Four of these hang a payload tray 162 mm below the feet under a drone's hub. Both the foot above and the tray below are flat, with a 4.5 mm hole on the post's axis; M4 screws reach 8.3 mm past the foot and 8.1 mm past the tray. Each post carries 25 N of hanging load, doubled on landing, and 80 N sideways at its lower end, mainly in one known direction. Every gram costs flight time. The drone works in rain, and 800 posts are needed a year.

I start from 11.11 mm (7/16 in) square 6061-T6 bar, so the outside needs no cutting. It is sawn to 162 mm, milled, tapped M4 at both ends and anodised.

Left solid, the bar would see only 80 N × 162 mm / 229 mm³ = 57 MPa, so it has metal to spare: five windows, 7.5 mm wide, run through the bar along the direction of the side load. They take out about half the metal and leave two rails 1.8 mm thick, standing their full 11.1 mm depth against that load. Four ribs, each 4 mm, tie the rails together.

The weakest section is where the first window begins, 8 mm from the top: 80 N × 154 mm / 74 mm³ = 166 MPa, about two thirds of yield. The tapped holes are 10.5 mm deep and run out into the windows, so the screws cannot bottom.

CAD program (CadQuery, mm):

```python
"""Tray post, lying down: x runs from the foot (x = 0) to the tray, and the main side load acts along z."""

import cadquery as cq

M4 = 4
SMALL_MILL_R = 2.5
POST_W = 11.112
POST_L = 162
POST_END, POST_RIB, POST_WINDOW_W = 8, 4, 7.5
POST_RIBS = [37, 70, 92, 125]


def post_windows():
    starts = [POST_END, *[z + POST_RIB / 2 for z in POST_RIBS]]
    ends = [*[z - POST_RIB / 2 for z in POST_RIBS], POST_L - POST_END]
    return [
        cq.Workplane("XY", origin=(a, 0, 0))
        .box(b - a, POST_WINDOW_W, 2 * POST_W, centered=(False, True, True))
        .edges("|Z")
        .fillet(SMALL_MILL_R)
        for a, b in zip(starts, ends)
    ]


post = cq.Workplane("XY").box(POST_L, POST_W, POST_W, centered=(False, True, True))
for window in post_windows():
    post = post.cut(window)
for x in (0, POST_L):
    post = post.cut(
        cq.Workplane("YZ", origin=(x, 0, 0)).circle(M4 / 2).extrude(POST_END + SMALL_MILL_R, both=True)
    )

result = post
```
